- Window over the infrared receiver of a remote-controlled toy car, and the highest point of the car.
- Datum: the circuit board's top face, on the sensor's axis. In the car this axis leans forward, 45 degrees from the vertical.
- Sensor: body 4 x 5 mm, lens 3.6 across with its top at 4.0 mm. Its soldered leads reach 3.7 mm from the axis, close to the board.
- The cover's roof lies from 1.2 to 2.7 mm above the board, with a 10.0 mm hole. The cover's end wall is 6.4 mm from the axis.
- It must pass infrared from above and from the sides, hide the sensor, and keep fingers off it.
- An overturned car, 7 N, may rest or land on it.
- It goes in before board and cover are closed; it must not fall out or rattle.
- One per car, 50,000 a year.

Polycarbonate can be dyed black and still pass infrared, and it takes a knock better than acrylic, which matters at the car's highest point.

The shape is a round shell, 9.6 mm across and 1.1 thick, with a hemispherical top, so light crosses about the same wall from every side. It stands on the board. If the car lies on its back, it rests on the dome and on the battery case in its nose, and the load comes at about 35 degrees to the axis: of 7 N at most, 5.7 N press the dome on the board, and 4 N press it sideways against the edge of the cover's hole, 0.1 mm away. A landing strikes with many times the car's weight; whether dome, cover and board stand it is still to be tried, by dropping whole cars on their backs.

A flange 11.8 across lies under the cover and reaches 0.9 mm beyond the hole's edge, so the dome can't be pulled out. At 1.15 thick in a gap of 1.2 it has hardly any room to rattle, and needs neither glue nor screw. It clears the cover's end wall by 0.5.

The inside widens at the foot to 9.2 mm, which keeps it off the sensor's leads and solder. The wall leans by one degree for the mould, which parts at the flange's foot; the gate is there too, hidden by the cover.

The model, in FreeCAD:

```python
"""Dome. It stands on the board at z = 0, over the infrared sensor, and its flange lies under the cover."""

import math
import FreeCAD as App
import Part
from FreeCAD import Vector

DRAFT = 1
BOARD_T = 1.6
RECEIVER_H = 13
RECEIVER_WALL = 1.5
RECEIVER_BOARD_Z = 8.7
DOME_D = 9.6
DOME_H = 9
DOME_WALL = 1.1
DOME_FLANGE = 11.8
DOME_RELIEF = 0.8


def slope(degrees):
    return math.tan(math.radians(degrees))


def quarter_arc(r):
    middle = r * math.sqrt(0.5)
    return Part.Arc(Vector(r, 0, centre), Vector(middle, 0, centre + middle), Vector(0, 0, centre + r)).toShape()


RECEIVER_BOARD_TOP = RECEIVER_BOARD_Z + BOARD_T

flange = RECEIVER_H - RECEIVER_WALL - RECEIVER_BOARD_TOP - 0.05
centre = flange + RECEIVER_WALL + DOME_H - DOME_D / 2
outer, inner, lean = DOME_D / 2, DOME_D / 2 - DOME_WALL, (centre - flange) * slope(DRAFT)

points = [
    (inner, centre),
    (inner + lean, DOME_RELIEF),
    (inner + lean + DOME_RELIEF, 0),
    (DOME_FLANGE / 2, 0),
    (DOME_FLANGE / 2, flange),
    (outer + lean, flange),
    (outer, centre),
]
outline = Part.makePolygon([Vector(x, 0, z) for x, z in points])
top = Part.makeLine(Vector(0, 0, centre + outer), Vector(0, 0, centre + inner))
profile = Part.Face(Part.Wire([outline, quarter_arc(outer), top, quarter_arc(inner)]))

result = profile.revolve(Vector(0, 0, 0), Vector(0, 0, 1), 360)
Part.show(result)
```
